- Shows the ratings of a gearmotor: voltages, currents, power, speed, ratio and torque. A fitter must be able to read them with the unit in place.
- It goes on the painted steel body of the motor, a cylinder 114 mm across.
- Measured from the body's front end, the surface is free up to 106 mm, where a cowl begins. Round the body, a sector of 90° is free, a quarter turn from the terminal box.
- The body gets warm in service, in air of up to 40 °C. Coolant splashes on it and oil mist settles on it, and it is wiped clean.
- It must lie close to the surface, with no edge that a cloth can catch.
- 12,000 a year.

A label on a round, oily motor fails first at its edges. Stiff sheet metal would have to be rolled to the radius or it would pull itself off. I choose polyester film 0.3 mm thick, held by adhesive. Bent round a 57 mm radius, its surface stretches by only 0.15 / 57 = 0.26%, so it follows the body with little force. Polyester also stands coolant and oil.

The plate is 90 mm long and 48 mm wide, measured round the curve. That covers 48° of the body, so all the text can be read from one side. Of the free length, 16 mm is left over for gaps at the two ends.

The corners have a radius of 3 mm, because a sharp corner is where a cloth starts to lift a film. The blank is cut flat with a steel-rule die and takes its curve when it is pressed on.

The part in OpenSCAD (millimetres):

```openscad
// Rating plate, curved as it lies on the body. z runs along the body's axis and
// is 0 at the middle of the plate, not at the body's front end; x points outward.

$fn = 96;

FRAME_D = 114;
PLATE_L = 90;
PLATE_W = 48;  // along the curve of the frame
PLATE_T = 0.3;
PLATE_R = 3;

plate_chord = FRAME_D * sin(PLATE_W / FRAME_D * 180 / PI);


module rounded_rectangle(width, height, radius) {
    offset(r = radius)
        square([width - 2 * radius, height - 2 * radius], center = true);
}

module ring(od, bore, length, z = 0) {
    translate([0, 0, z])
        linear_extrude(length)
            difference() {
                circle(d = od, $fn = 720);
                circle(d = bore, $fn = 720);
            }
}


intersection() {
    rotate([90, 0, 90])
        linear_extrude(FRAME_D)
            rounded_rectangle(plate_chord, PLATE_L, PLATE_R);
    ring(FRAME_D + 2 * PLATE_T, FRAME_D, 2 * PLATE_L, -PLATE_L);
}
```
